In a small spring-applied brake a lined disc is squeezed between a moving armature and a fixed plate. You design the fixed plate.

- The lining rubs between 21 and 28.5 mm diameter, pressed with 109 N; this face takes 0.54 N m of friction torque.
- Three spacers, 4 mm across, stand on that face on a 33.5 mm circle, 120° apart. An M2 cap screw passes through each from the other side.
- A 20 mm insulating tube is bonded into the middle, flush with the rubbing face. The disc's hub turns inside it.
- The brake slides into a 38 mm bore.

The air gap is only 0.15 mm, so the plate must hardly bend. It runs dry at up to 120 °C, and we need 4,000 a year.

Bending sets the thickness. Between two screws the plate spans 29 mm and carries about 36 N; taken as a straight beam, 1.9 mm thick and 8.7 mm wide, it sags about 0.02 mm. That is small beside a 0.15 mm gap.

S235 is stiff and wears well against a moulded lining. The outline is laser cut, the three 2.2 mm holes are drilled in a jig so that they meet the spacers, and the rubbing face is ground flat. That face stays bare, as plating would rub off into the lining.

The outside is 37.6 mm, free in the 38 mm bore. The 20.15 mm centre hole takes the tube with a thin film of glue and ends inside the lining's 21 mm edge, so the whole lining is supported.

CAD program (build123d, mm):

```python
"""Side plate."""

import math
from build123d import *

M2_CLEAR = 2.2
POLE_CIRCLE = 33.5
SPACER_ANGLES = (30, 150, 270)
PLATE_D = 37.6
PLATE_T = 1.9
GUARD_D = 20
GUARD_PLAY = 0.15


def polar(radius, angle):
    return radius * math.cos(math.radians(angle)), radius * math.sin(math.radians(angle))


def on_circle(diameter, angles):
    return [polar(diameter / 2, a) for a in angles]


with BuildPart() as plate:
    with BuildSketch():
        Circle(PLATE_D / 2)
        Circle((GUARD_D + GUARD_PLAY) / 2, mode=Mode.SUBTRACT)
        with Locations(*on_circle(POLE_CIRCLE, SPACER_ANGLES)):
            Circle(M2_CLEAR / 2, mode=Mode.SUBTRACT)
    extrude(amount=PLATE_T)

result = plate.part
```
